A folding drone arm needs a finger-operated catch that keeps it from dropping when the rotors stand still. The hook then holds about 15 N; in flight it holds nothing.

Measure from the arm tube's axis above the hinge, x outward, z up. The arm swings down about x = 0, z = -9. The catch rocks on a 2 mm pin at x = 0, z = 6.5, in a groove 8.4 wide with its floor at z = 3. It must grip a fixed 2 mm pin at x = -9, z = 2.6, and snap over it by itself when the arm is raised.

A coil spring, 4.5 outside and 3.3 inside, stands on the groove's floor at x = 5.7. It is 5.6 long when closed and pushes 8 N, rising to 15 N when open. The tube's top is at z = 8 from x = 9 outward. A housing edge crosses above x = 8 to 9 at z = 12.6.

Quantity: 120,000 a year, six per drone.

The hook's face stands square to the line from the fixed pin to the rocker's own pin. The arm's pull therefore runs through the pivot and cannot open the catch, and the spring only has to keep it closed. The nose's underside slopes, so the fixed pin lifts it as the arm comes up.

The tail passes under the housing edge and reaches x = 17.5. Opened, the spring gives 15 N x 5.7 mm, which a finger near the tail's end meets with about 5 N. The tail stops on the tube after 12.5 degrees. Closed, a small foot rests on the groove's floor.

Glass-filled nylon, injection moulded, is strong enough for 15 N. The outline lies in the parting plane, so hook, foot and the 2.2 mm pivot hole all form without slides. The part is 8 mm wide, leaving 0.2 mm on each side. A tapered stud centres the spring.

CAD program (build123d, mm):

```python
"""Catch."""

import math
from build123d import *

DRAFT = 0.7
ADD = Mode.ADD
CUT = Mode.SUBTRACT
PIN_PLAY = 0.1  # a spring pin grips in a hole of its own size; the catch turns on it with so much play all round
SMALL_PIN = 2
CATCH_PIN = (0, 6.5)
CATCH_W = 8
SPRING_X = 5.7
SPRING_Z = 3
SPRING_FITTED = 5.6


def outline(points, r=0):
    """A polygon; a third number on a point, or r on all, rounds the corner."""
    flat = [p[:2] for p in points]
    if sum(a[0] * b[1] - b[0] * a[1] for a, b in zip(flat, flat[1:] + flat[:1])) < 0:
        flat.reverse()
    with BuildSketch() as s:
        Polygon(*flat, align=None)
        for p in points:
            if radius := (p[2] if len(p) > 2 else r):
                fillet(s.vertices().sort_by_distance((p[0], p[1], 0))[0], radius)
    return s.sketch


def prism(sketch, z0, z1, slope=DRAFT, at=Plane.XY, mode=ADD):
    """Extrudes a sketch from z0 to z1, drafted so that it narrows on the way."""
    way = at.z_dir * math.copysign(1, z1 - z0)
    solid = Solid.extrude(at.offset(z0) * sketch.faces()[0], way * abs(z1 - z0))
    if slope:
        sides = [f for f in solid.faces() if abs(f.normal_at().dot(way)) < 0.5]
        solid = solid.draft(sides, Plane(at.offset(z0).origin, z_dir=way), slope)
    add(solid, mode=mode)


def both_ways(sketch, half, slope=DRAFT, at=Plane.XY, mode=ADD):
    """Extrudes to both sides of a parting plane, with draft."""
    for way in (1, -1):
        prism(sketch, 0, way * half, slope, at, mode)


def posts(places, d, z0, z1, slope=DRAFT, at=Plane.XY, mode=ADD):
    """Round bosses, or with CUT cored holes: d across at z0, narrowing toward z1."""
    way, h = at.z_dir * math.copysign(1, z1 - z0), abs(z1 - z0)
    feet = [Plane(at.from_local_coords((x, y, z0)), at.x_dir, way) for x, y in places]
    add([Solid.make_cone(d / 2, d / 2 - h * math.tan(math.radians(slope)), h, p) if slope else Solid.make_cylinder(d / 2, h, p) for p in feet], mode=mode)


def holes(places, d, z0, z1, at=Plane.XY):
    posts(places, d, z0, z1, 0, at, CUT)


FRONT = Plane.XZ  # sketches in (x, z), extruded along -y

seat = SPRING_Z + SPRING_FITTED
hook = [(-11.6, 7.5, 2), (-13, 5), (-13, 2.7, 0.4), (-9.6, 1.36), (-10.35, 3.1), (-9.9, 3.85)]  # its face is square to the pull
side = [(17.5, 11.95), (17.4, 13.4, 0.6), (8, 12), (0, 9.6), *hook, (-4.6, 4), (-4, SPRING_Z), (-2.6, SPRING_Z), (-2, 3.9), (2, 3.9, 1.5), (3, seat), (7.8, seat), (8.1, 10.1)]
with BuildPart() as catch:
    both_ways(outline(side), CATCH_W / 2, 0.5, FRONT)
    posts([(SPRING_X, 0)], 2.8, seat + 0.2, seat - 1.2, 5)
    holes([CATCH_PIN], SMALL_PIN + 2 * PIN_PLAY, -5, 5, FRONT)

result = catch.part
```
